Needed: 300 a year of the housing joining a robot arm's first two axes. z runs up the barrel from the running seam; start at z 1. From below: seal Ø102 × 4; reducer, Ø101 pilot, end plate seated at z 44; glued stator Ø80, z 53.5–73.5, windings 5 mm longer each way. From above: Ø95.5 plate, Ø77 pilot, seated at z 81.5, tied to the reducer by twelve M4 on Ø87 from 15°. Electronics, on a Ø69 board, reach to the cap at z 119: Ø110, lip Ø95.8, five M2.5 on Ø101 from 36°, gasket squeezed to 0.7. Along +x at z 56, a Ø100 × 14 spigot enters from x 70; sixteen M4 threads 8 mm in, first toward the cap, Ø5 pin 56.25° from there toward +y. Plugs 11 mm wide pass from port to electronics. Peak torque: 204 N m about either axis. Splashes, 0–45 °C.

Two crossing bores in one stiff shell suit a casting, and 300 a year pays for a sand pattern rather than a metal die. I take A356-T6 and bore every seat after casting.

The barrel is Ø110, with a 4 mm wall round the electronics. A thick ring inside it holds the stator and the twelve long screw holes. These are drilled from both ends, Ø5 and Ø5.2, to keep the drills short. Only 0.9 mm remains between the wider holes and the stator's seat, and only 0.5 mm at z 44, between the Ø5 holes and the seat's chamfer, the tightest place in the part.

At the cap the wall thickens inward to Ø96, which takes the M2.5 threads and still passes the Ø95.5 plate. A 0.7 mm recess sets the gasket's squeeze.

The port's screws sit in Ø8 counterbores with 2.2 mm of wall under their heads. Peak torque asks 204 / (16 × 0.05) = 255 N of each by friction. A groove 14 mm wide leads the plugs past the motor. The neck meets the barrel in a 3 mm blend.

CAD program (build123d, mm):

```python
"""Base joint housing."""

import math
from types import SimpleNamespace
from build123d import *

LEAD = 0.5  # lead-in chamfer
EDGE = 0.3  # broken edge
PITCH = {2: 0.4, 2.5: 0.45, 3: 0.5, 4: 0.7, 5: 0.8, 6: 1}
CLEAR = {2: 2.4, 2.5: 2.9, 3: 3.4, 4: 4.5, 5: 5.5, 6: 6.6, 8: 9}
UP = (Align.CENTER, Align.CENTER, Align.MIN)
LARGE_RING = SimpleNamespace(name="Large", d=100, depth=14, inset=8, count=16, screw=4, length=8, wall=2.2, bore=8, rim=8, pin=5, pin_length=10, pin_angle=-56.25)
PIN_BOND = 0.03
SEAM = 1  # running gap at the output
NECK_UNDER, BAND_UNDER = 1.5, 0.5  # port neck and screw band, under the barrel's diameter
CROTCH_R = 3
FLAT_DEPTH, FLAT_LENGTH = 0.4, 44  # the flat on each flank
CAP_SCREW = 2.5
CAP_SCREW_LENGTH = 8
CAP_SCREW_INSET = 4.5
CAP_CLAMP = 3
GASKET_ROOM = 0.7
GASKET_LIP = 1
RIM_WIDTH, RIM_LENGTH = 7, 11  # the inner rim that takes the cap's screws
RING_SINK, BAY_STEP, CORE_R = 1.2, 2, 2.5  # the motor ring where it crosses the port
GROOVE_WIDTH, GROOVE_WALL, GROOVE_LEAD = 14, 4, 8  # cable way from the port to the board
HOOP_WIDTH, HOOP_WALL = 6, 2
OUTPUT_SEAL_WALL = 3
GEAR_FACE = 1
GEAR_LIP = 2
FRONT_WEB = 3
SEAL_LIP = 1
PILOT_LENGTH = 7
REAR_WEB = 4.5
REAR_PILOT = 2
REAR_SINK = 3
REAR_PLAY = 0.5
STATOR_SHOULDER = 1.5
RUN_GAP = 0.5
SHAFT = 25
JOURNAL = 24
CLIP_GROOVE = 1.3
CLIP_LAND = 1.7
TUBE_HEAD = (19, 1.5)
SHAFT_SEAL = (32, SHAFT, 4)
LARGE_BEARING = SimpleNamespace(name="Large", code=6805, bore=SHAFT, d=37, width=7)
OUTPUT_RING = 5.5
OUTPUT_RING_Z = 11.5
RING_STOP = 0.5
WASHER_D = 32
FRICTION = 0.3
SHAFT_END = OUTPUT_RING_Z - 1
BRAKE_R = 25


def module(**sizes):
    """The sizes of one joint module, with the stack from the output to the cap worked out."""
    s = SimpleNamespace(**sizes)
    s.seam = s.port_z + s.top - s.cap  # where the cap sits
    s.rim = s.d - 2 * RIM_WIDTH
    s.cap_circle = s.d - 2 * CAP_SCREW_INSET
    s.collar = s.skirt - 2 * OUTPUT_SEAL_WALL
    s.dish = GEAR_FACE - s.web
    s.mouth = s.dish - TUBE_HEAD[1]  # of the cable tube
    s.gear_end = GEAR_FACE + s.gear_length
    s.cam_start = s.gear_end - s.teeth
    s.shaft_start = s.cam_start - CLIP_GROOVE - CLIP_LAND
    s.front_pilot = s.gear_flange[0] - 2 * GEAR_LIP
    s.front_seat = s.gear_end + FRONT_WEB
    s.pilot = s.front_seat - PILOT_LENGTH
    s.front_bearing = s.gear_end + SHAFT_SEAL[2] + SEAL_LIP
    s.stack_start = s.front_bearing + s.bearing.width + RUN_GAP
    s.stack_end = s.stack_start + s.stack
    s.stator_stop = s.stator - 2 * STATOR_SHOULDER
    s.rear_seat = s.stack_end + s.coil + 1 + REAR_PILOT
    s.deck = s.rear_seat + REAR_WEB
    s.rear_bearing = s.deck - REAR_SINK - s.bearing.width
    s.plate_d = s.rim - REAR_PLAY
    s.lead_r = (s.rotor + s.stator) / 4 + 0.5
    s.shaft_end = s.deck + SHAFT_END
    s.tube_end = s.deck + OUTPUT_RING_Z + OUTPUT_RING - RING_STOP
    # spring force in the joint's brake, N; the housing does not use it
    s.clutch = 5 * round(1000 * s.brake * (1 - FRICTION * JOURNAL / 2 / BRAKE_R) / (FRICTION * (WASHER_D + JOURNAL) / 2) / 5)
    return s


LARGE = module(name="Large", d=110, port_z=56, port=70, band=14, top=70, cap=7, cap_screws=5, ring=LARGE_RING, hoop=False,
               skirt=102, web=6, gear_size=25, gear_length=40, gear_flange=(101, 12), gear_screws=(87, 12, 4, 55), bolt_holes=(5, 5.2), race=85, race_width=18, gear_floor=5.5,
               output_screws=(75, 12, 4, 12), cup=63, teeth=10, o_ring=67, bearing=LARGE_BEARING,
               stator=80, rotor=52, stack=20, coil=5, watts=450, rated=107, peak=204, brake=1.4, grams=(290, 450, 70, 400, 110, 450, 180))
LEDGE = 3


def half_section(corners):
    """Half section of a turned piece. A corner is (diameter, z), with a third number a chamfer (+) or a radius (-) there, with a fourth an arc to the next corner."""
    points = [(c[0] / 2, c[1]) for c in corners]
    with BuildSketch() as half:
        with BuildLine():
            for corner, start, end in zip(corners, points, points[1:] + points[:1]):
                RadiusArc(start, end, corner[3]) if len(corner) > 3 else Line(start, end)
        make_face()
        for corner, point in zip(corners, points):
            if len(corner) > 2 and corner[2]:
                vertex = half.vertices().sort_by_distance((*point, 0))[0]
                chamfer(vertex, corner[2]) if corner[2] > 0 else fillet(vertex, -corner[2])
    return Plane.XZ * half.sketch


def turned(corners):
    with BuildPart() as piece:
        revolve(half_section(corners), Axis.Z)
    return piece.part


def polar(radius, angle, z=0.0):
    return Vector(radius * math.cos(math.radians(angle)), radius * math.sin(math.radians(angle)), z)


def bolt_circle(d, count, z, start=0.0, down=True):
    """Mouths of axial holes; the z of each points out of the work."""
    return [Pos(polar(d / 2, start + k * 360 / count, z)) * Rot(0 if down else 180, 0, 0) for k in range(count)]


def radial(radius, angle, z):
    """Mouth of a radial hole; its z points outward."""
    return Rot(0, 0, angle) * Pos(radius, 0, z) * Rot(0, 90, 0)


def holes(mouths, d, depth, tap=None, ream=False, flat=False, sink=None, pitch=None):
    """A set of like holes: diameter and depth, the depth of its thread, reamed, flat-bottomed, countersunk."""
    return SimpleNamespace(mouths=mouths, d=d, depth=depth, tap=tap, ream=ream, flat=flat, sink=sink, pitch=pitch or PITCH.get(d))


def tapped(mouths, d, engaged):
    """Blind threads for screws that go in so far."""
    return holes(mouths, d, round(engaged + 4.5 * PITCH[d], 1), tap=round(engaged + 2 * PITCH[d], 1))


def drills(sets):
    """What sets of holes take away: threads at the major diameter, blind holes with the drill's point."""
    tools = []
    for h in sets:
        core = h.d - h.pitch if h.tap else h.d
        corners = [(0, 0.5), (h.sink, 0.5), (h.sink, 0), (h.d, (h.d - h.sink) / 2)] if h.sink else [(0, 0.5), (h.d, 0.5)]
        corners += [(h.d, -h.tap), (core, -h.tap)] if h.tap and h.tap < h.depth else []
        bottom = core if h.tap and h.tap < h.depth else h.d
        tool = turned(corners + [(bottom, -h.depth), (0, -h.depth - (0 if h.flat else 0.3 * bottom))])
        tools.append([mouth * tool for mouth in h.mouths])
    return tools


def ring_mouths(ring, frame, radius):
    return [frame * radial(radius, k * 360 / ring.count, -ring.inset) for k in range(ring.count)]


def pin_mouth(ring, frame, radius):
    return frame * radial(radius, ring.pin_angle, -ring.inset)


def socket_holes(ring, frame, outside):
    """Counterbored screw holes and the pin hole through a socket's wall; frame lies in its mouth, z outward."""
    radius = outside / 2
    return [holes(ring_mouths(ring, frame, radius), ring.bore, radius - ring.d / 2 - ring.wall, flat=True),
            holes(ring_mouths(ring, frame, ring.d / 2 + ring.wall), CLEAR[ring.screw], ring.wall + 0.5),
            holes([pin_mouth(ring, frame, radius)], ring.pin + PIN_BOND, radius - ring.d / 2 + 0.5, ream=True)]


def port_frame(s):
    """The mouth of a housing's side port: z outward, x toward the cap."""
    return Location(Plane(origin=(s.port, 0, s.port_z), x_dir=(0, 0, 1), z_dir=(1, 0, 0)))


def tee(barrel, neck, port_z, port, start, end, blend):
    """A barrel along z with a neck along x, blended where they meet."""
    with BuildPart() as body:
        with Locations((0, 0, start - 10)):
            Cylinder(barrel / 2, end - start + 20, rotation=(0, 0, 180), align=UP)
        with BuildSketch(Plane(origin=(0, 0, port_z), x_dir=(0, 0, 1), z_dir=(1, 0, 0))):
            Circle(neck / 2)
        extrude(amount=port)
        fillet([e for e in body.edges() if e.geom_type not in (GeomType.LINE, GeomType.CIRCLE)], blend)
        split(bisect_by=Plane.XY.offset(start), keep=Keep.TOP)
        split(bisect_by=Plane.XY.offset(end), keep=Keep.BOTTOM)
    return body.part


def housing_skin(s, stock=0.0):
    """The outside as cast, with stock on its three end faces."""
    with BuildPart() as skin:
        add(tee(s.d, s.d - NECK_UNDER, s.port_z, s.port + stock, SEAM - stock, s.seam + stock, CROTCH_R))
        with BuildSketch(Plane(port_frame(s)).offset(-s.band)):
            Circle((s.d - BAND_UNDER) / 2)
        extrude(amount=s.band + stock)
        with Locations(*[(0, side * (s.d / 2 - FLAT_DEPTH + 1), s.port_z) for side in (1, -1)]):
            Box(s.d / 3, 2, FLAT_LENGTH, mode=Mode.SUBTRACT)
    return skin.part


def housing_bore(s):
    """From the output end: seal seat and skirt, gear pilot, stator seat, rear pilot, then the bay for brake and board, and the rim."""
    rim_start, lip = s.seam - RIM_LENGTH, s.d - 2 * GASKET_LIP
    step = (s.skirt - s.rim) / 2
    return [(s.skirt + 2 * LEAD, SEAM), (s.skirt, SEAM + LEAD), (s.skirt, s.pilot - 1), (s.gear_flange[0], s.pilot), (s.gear_flange[0], s.front_seat),
            (s.stator, s.front_seat, LEAD), (s.stator, s.stack_end), (s.stator_stop, s.stack_end), (s.stator_stop, s.rear_seat, EDGE), (s.rim, s.rear_seat),
            (s.rim, s.rear_seat + BAY_STEP), (s.skirt, s.rear_seat + BAY_STEP, -2), (s.skirt, rim_start - step), (s.rim, rim_start),
            (s.rim, s.seam - GASKET_ROOM, EDGE), (lip, s.seam - GASKET_ROOM), (lip, s.seam)]


def port_room(s, beyond=0.0):
    """The cored room in the port, round the motor ring, with the groove for the harness."""
    start, end = s.port_z - GROOVE_LEAD, s.rear_seat + 12
    with BuildPart() as groove:
        with BuildSketch(Plane.YZ.offset(s.stator / 2 + GROOVE_WALL)):
            with Locations((0, (start + end) / 2)):
                RectangleRounded(GROOVE_WIDTH, end - start, 4)
        extrude(amount=(s.d - s.stator) / 2 - GROOVE_WALL)
        fillet(groove.faces().sort_by(Axis.X)[0].edges(), CORE_R)
    with BuildPart() as windows:
        with BuildSketch(Plane.YZ):
            with Locations((0, s.port_z)):
                Circle(s.ring.d / 2 - LEDGE - 1)
            with Locations((0, s.pilot - 2)):
                Rectangle(s.d, s.rear_seat + BAY_STEP + 3 - s.pilot, align=(Align.CENTER, Align.MIN), mode=Mode.SUBTRACT)
        extrude(amount=s.d / 2 + 1)
    with BuildPart() as room:
        with BuildSketch(Plane(port_frame(s)).offset(beyond + 1)):
            Circle(s.ring.d / 2 - LEDGE)
        extrude(amount=-s.port - beyond)
        Cylinder(s.d / 2 - RING_SINK, 2 * s.seam, rotation=(0, 0, 180), align=UP, mode=Mode.SUBTRACT)
        fillet([e for e in room.edges() if e.geom_type not in (GeomType.LINE, GeomType.CIRCLE)], CORE_R)
        add([windows.part, groove.part])
    return room.part


def port_socket(s):
    ring = s.ring
    return [(ring.d + 2 * LEAD, 0), (ring.d, -LEAD), (ring.d, -ring.depth), (ring.d - 2 * LEDGE, -ring.depth)]


def cap_mouths(s, z):
    return bolt_circle(s.cap_circle, s.cap_screws, z, 180 / s.cap_screws)


def gear_mouths(s, z, down=True):
    circle, count = s.gear_screws[:2]
    return bolt_circle(circle, count, z, 180 / count, down)


def housing_holes(s):
    """The gear screws pass through the motor ring, and draw reducer, front plate, housing and rear plate together."""
    half = (s.rear_seat - s.front_seat) / 2  # their holes are drilled from both ends, the second wider, to keep the drills short
    return [holes(gear_mouths(s, s.front_seat, down=False), s.bolt_holes[0], half + 1), holes(gear_mouths(s, s.rear_seat), s.bolt_holes[1], half),
            tapped(cap_mouths(s, s.seam - GASKET_ROOM), CAP_SCREW, CAP_SCREW_LENGTH - CAP_CLAMP - GASKET_ROOM),
            *socket_holes(s.ring, port_frame(s), s.d - BAND_UNDER)]


def hoop_seat(s):
    return [(s.d - 2 * HOOP_WALL - 2 * EDGE, SEAM), (s.d - 2 * HOOP_WALL, SEAM + EDGE), (s.d - 2 * HOOP_WALL, SEAM + HOOP_WIDTH), (s.d + 2, SEAM + HOOP_WIDTH)]


s = LARGE

with BuildPart() as piece:
    add(housing_skin(s))
    revolve(half_section([(0, SEAM), *housing_bore(s), (0, s.seam)]), Axis.Z, mode=Mode.SUBTRACT)
    add(port_room(s), mode=Mode.SUBTRACT)
    add(port_frame(s) * turned([(0, 0), *port_socket(s)[:-1], (0, -s.ring.depth)]), mode=Mode.SUBTRACT)
    if s.hoop:
        revolve(half_section([*hoop_seat(s), (s.d + 2, SEAM)]), Axis.Z, mode=Mode.SUBTRACT)
    for side in (0, 180):  # would clear the blend from over two counterbores; in this housing it ends 1.7 mm short of them, and nothing is cut
        with Locations(port_frame(s) * radial((s.d - BAND_UNDER) / 2, side, -s.ring.inset)):
            Cylinder(s.ring.bore / 2, CROTCH_R + 1, align=UP, mode=Mode.SUBTRACT)
    for tools in drills(housing_holes(s)):
        add(tools, mode=Mode.SUBTRACT)

result = piece.part
```
